The hood over a mower's oil cooler has a large air window that needs a screen behind it. A 250 mm fan under the cooler draws air in, and reverses now and then to blow chaff off. Stop anything wider than 3 mm.

Datum: centreline, y forward, z from the ground. The hood is 2 mm steel, folded at 3 mm inside radius. On its outer skin the window runs through y/z = −25/873, 305/880, 503/795 and 563/634. Its half width is 190 − 0.12y. The lower edge dips a further 30 mm in the middle, over 40% of the width. A plain border surrounds it, at least 20 mm wide.

The screen carries only air pressure and the odd twig. It must not rattle, and nothing should show outside. 80 a year.

Chaff decides the openings: slots 2.5 mm wide stop what the brief names, and 20 mm of length keeps the area up. At a pitch of 24 × 7 mm they open 50 / 168 = 30% of the sheet. Over a window of some 0.22 m² that leaves about 0.06 m², more than the 0.049 m² the fan sweeps.

The sheet is 1 mm DC01, punched on a turret press and folded into the hood's three facets. Its bends have a 2 mm inside radius, so their outside is 3 mm and nests in the hood's own bends. Bend lines and a 6 mm margin stay unpunched, which keeps the folds straight.

It laps the border by 9 mm all round and follows the dip at the lower edge. That strip takes adhesive, which stops rattling and needs no screws through the hood. The screen is powder coated.

The model, in FreeCAD:

```python
"""Front hood screen."""

import math
import FreeCAD as App
import Part
from FreeCAD import Vector

SKIN_T = 2
FRONT_HOOD = [(-55, 872), (305, 880), (503, 795), (580, 588), (622, 437)]
FRONT_HOOD_X = 212
FRONT_HOOD_TAPER = 0.12
BORDER, SCREEN_LAP = 22, 9
Z = Vector(0, 0, 1)
FAR = 3000
MESH_T, MESH = 1, dict(hole=(20, 2.5), pitch=(24, 7), edge=6)


def between(a, b, f):
    return tuple(p + (q - p) * f for p, q in zip(a, b))


def polygon(points):
    return Part.makePolygon([*points, points[0]])


def facet_plane(corners):
    normal = sum((a.cross(b) for a, b in zip(corners, corners[1:] + corners[:1])), Vector()).normalize()
    x_dir = (corners[1] - corners[0]).normalize()
    return App.Placement(corners[0], App.Rotation(x_dir, normal.cross(x_dir), normal, "ZXY"))


def inset(corners, gaps):
    """A flat polygon in space with each edge moved inward by its gap."""
    normal, moved = facet_plane(corners).Rotation.multVec(Z), []
    for k, p in enumerate(corners):
        a = normal.cross((p - corners[k - 1]).normalize())
        b = normal.cross((corners[(k + 1) % len(corners)] - p).normalize())
        c = a.dot(b)
        moved.append(p + (a * (gaps[k - 1] - c * gaps[k]) + b * (gaps[k] - c * gaps[k - 1])) * (1 / (1 - c * c)))
    return moved


def perforated(corners, t, hole, pitch, edge):
    """A facet full of holes of (length, width), in rows along its first edge. One solid a band of rows."""
    plane = facet_plane(corners)
    long, wide = hole
    local = [plane.inverse().multVec(p) for p in corners]
    flat = [Vector(p.x, p.y, 0) for p in local]
    blank = Part.Face(polygon(flat))
    ways = [(b - a).normalize() for a, b in zip(flat, flat[1:] + flat[:1])]
    walls = [(Z.cross(w), Z.cross(w).dot(p) + edge + (long * abs(w.y) + wide * abs(w.x)) / 2) for p, w in zip(flat, ways)]
    low, high = edge + wide / 2, max(p.y for p in flat) - edge - wide / 2
    count, middle = int((high - low - 0.2) / pitch[1]) + 1, (flat[1].x - flat[0].x) / 2
    bands, rims, start = [], [], -FAR
    for row in range(count):
        v = (low + high - (count - 1) * pitch[1]) / 2 + row * pitch[1]
        for u in (middle + k * pitch[0] for k in range(-60, 61)):
            if all(n.x * u + n.y * v >= limit for n, limit in walls):
                rims.append(polygon([Vector(u + i * long / 2, v + j * wide / 2, 0) for i, j in ((-1, -1), (1, -1), (1, 1), (-1, 1))]))
        if len(rims) > 60 and row < count - 3 or row == count - 1:
            end = v + pitch[1] / 2 if row < count - 1 else FAR
            strip = Part.Face(polygon([Vector(-FAR, start, 0), Vector(FAR, start, 0), Vector(FAR, end, 0), Vector(-FAR, end, 0)]))
            outline = blank.common(strip).Faces[0].OuterWire
            band = Part.makeFace([outline, *rims], "Part::FaceMakerBullseye").extrude(Z * -t)
            band.Placement = plane
            bands += band.Solids
            rims, start = [], end
    return bands


def folded(t, facets, r, pierce):
    """Sheet of thickness t, folded from a row of flat facets that are given by their corners on the outer skin.
    Each further one is bent down, at inside radius r, from the third edge of the one before.
    pierce: the hole, pitch and margin of a perforation."""
    skin = r + t
    normals = [facet_plane(facet).Rotation.multVec(Z) for facet in facets]
    gaps = [[0] * len(facet) for facet in facets]
    for k in range(1, len(facets)):
        gaps[k - 1][2] = gaps[k][0] = skin * math.tan(normals[k - 1].getAngle(normals[k]) / 2)
    flats = [inset(facet, gap) for facet, gap in zip(facets, gaps)]
    solids = []
    for flat in flats:
        solids += perforated(flat, t, **pierce)
    for up, on, flat in zip(normals, normals[1:], flats[1:]):
        p, q = flat[:2]
        centre, mid = p - on * skin, (up + on).normalize()
        outer, inner = [[centre + way * radius for way in (up, mid, on)] for radius in (skin, skin - t)]
        sector = Part.Wire([
            Part.Arc(*outer).toShape(),
            Part.makeLine(outer[2], inner[2]),
            Part.Arc(*inner).toShape(),
            Part.makeLine(inner[0], outer[0]),
        ])
        solids.append(Part.Face(sector).extrude(q - p))
    return solids[0].multiFuse(solids[1:])


def wrap(profile, half):
    """Facets across x through a profile of (y, z); half is their half width, a function of y."""
    return [
        [Vector(-half(a[0]), *a), Vector(half(a[0]), *a), Vector(half(b[0]), *b), Vector(-half(b[0]), *b)]
        for a, b in zip(profile, profile[1:])
    ]


def shifted(profile, gap):
    """An open profile, moved to its left by gap."""
    points = [Vector(y, z, 0) for y, z in profile]
    ways = [(b - a).normalize() for a, b in zip(points, points[1:])]
    lefts = [Vector(-w.y, w.x, 0) for w in ways]
    moved = [p + (a + b) * (gap / (1 + a.dot(b))) for p, a, b in zip(points, lefts[:1] + lefts, lefts + lefts[-1:])]
    return [(p.x, p.y) for p in moved]


def along(a, b, distance):
    return between(a, b, distance / math.dist(a, b))


WINDOW_DIP = 30


def dipped(profile, half):
    """Facets through the profile; the last one ends in a shallow trapezoid."""
    facets, tip = wrap(profile, half), along(*profile[:-3:-1], -WINDOW_DIP)
    x = facets[-1][2].x * 0.4
    facets[-1][3:3] = [Vector(x, *tip), Vector(-x, *tip)]
    return facets


FRONT_BROW = 30
FRONT_WINDOW = [along(*FRONT_HOOD[:2], FRONT_BROW), *FRONT_HOOD[1:3], along(*FRONT_HOOD[2:4], 172)]


def hood_x(y):
    return FRONT_HOOD_X - FRONT_HOOD_TAPER * y


profile = FRONT_WINDOW
half = lambda y: hood_x(y) - BORDER + SCREEN_LAP
gap = -SKIN_T

inner = shifted([along(*profile[:2], -SCREEN_LAP), *profile[1:-1], along(*profile[:-3:-1], -SCREEN_LAP)], gap)

result = folded(MESH_T, dipped(inner, half), 2, MESH)
Part.show(result)
```
